A benchtop oven has a large service opening in its rear wall. This part closes it, and comes off when sensors and cut-outs need attention.

Datum: centre of the opening, on the wall's outer face.
- Opening 426.4 wide and 391.4 high, in 1 mm sheet.
- Four M4 threaded standoffs, 7.1 across, at 401 × 368 centres. Their ends lie 0.8 mm behind the datum face.
- The standoffs stand on two horizontal rails, along the top and bottom of the opening, whose faces lie 9.8 mm behind the datum face.
- An insulation board 421.4 wide and 345 high, centred, begins 1.0 mm behind the datum face.
- The outside must lie flush with the wall, with an even gap all round that can be set at assembly.
- It must not drum or bow when handled, and must be earthed through its screws.
- Indoor use; 2,000 a year.

The standoffs end 0.8 mm behind the wall's face, so 0.8 mm sheet lies flush. I use DC01, laser-cut, folded and powder-coated, with the screw seats masked so that the screws earth it.

A flat sheet of this size would bow, so all four edges are folded back to make a pan 9.5 mm deep. The upper and lower edges then stop 0.3 mm short of the rails, and the insulation board fits between the side edges with 0.5 mm on each side. The corners stay open, which saves welding and grinding.

At 424 × 389 the pan leaves a gap of 1.2 mm all round. The four holes are 5.5 mm for M4 screws. That gives 0.75 mm of shift each way, enough to even out the gap before tightening; washers cover the large holes.

The part in build123d (millimetres):

```python
"""Rear cover."""

from build123d import *

COVER_T = 0.8
CLEAR = {3: 3.4, 3.5: 4, 4: 4.5, 5: 5.5, 6: 6.6, 10: 11, 16: 16.3}  # clearance holes by thread
COVER_W = 424
COVER_H = 389
COVER_DEPTH = 9.5
COVER_SCREWS = (401, 368)


def bent(points, t, r=None):
    """Section of folded sheet: the points follow one face, the metal lies to their left, r is the inside radius."""
    r = r or t
    line = [Vector(p) for p in points]
    ways = [(b - a).normalized() for a, b in zip(line, line[1:])]
    lefts = [Vector(-way.Y, way.X) for way in ways]
    other = [p + (a + b) * (t / (1 + a.dot(b))) for p, a, b in zip(line, lefts[:1] + lefts, lefts + lefts[-1:])]
    with BuildSketch() as section:
        Polygon(*line, *other[::-1], align=None)
        for k in range(1, len(line) - 1):
            outer, inner = (line[k], other[k]) if ways[k - 1].cross(ways[k]).Z > 0 else (other[k], line[k])
            fillet(section.vertices().sort_by_distance(outer)[0], r + t)
            fillet(section.vertices().sort_by_distance(inner)[0], r)
    return section.sketch


def channel(width, depth, t, lip=0, r=None):
    """Section of a channel whose back lies on the x axis and whose legs point down, with lips turned in."""
    legs = [(width / 2, -depth), (width / 2, 0), (-width / 2, 0), (-width / 2, -depth)]
    return bent([(width / 2 - lip, -depth), *legs, (lip - width / 2, -depth)] if lip else legs, t, r)


def pan(width, height, depth, t, lip=0):
    """Sheet with four edges folded down; its outer face lies on z = 0."""
    with BuildPart() as blank:
        extrude(Plane.YZ * channel(height, depth, t, lip), width / 2 - 2 * t, both=True)
        extrude(Plane.XZ * channel(width, depth - (2 * t if lip else 0), t), height / 2 - 2 * t, both=True)
        if lip:  # the lips that are folded first stop short of the punch
            extrude(Plane.XZ * channel(width, depth, t, lip), height / 2 - depth - lip, both=True)
    return blank.part


with BuildPart() as cover:
    add(pan(COVER_W, COVER_H, COVER_DEPTH, COVER_T))
    with GridLocations(*COVER_SCREWS, 2, 2):
        Hole(CLEAR[5] / 2)  # wide for M4, so that the gap can be set even

result = cover.part
```
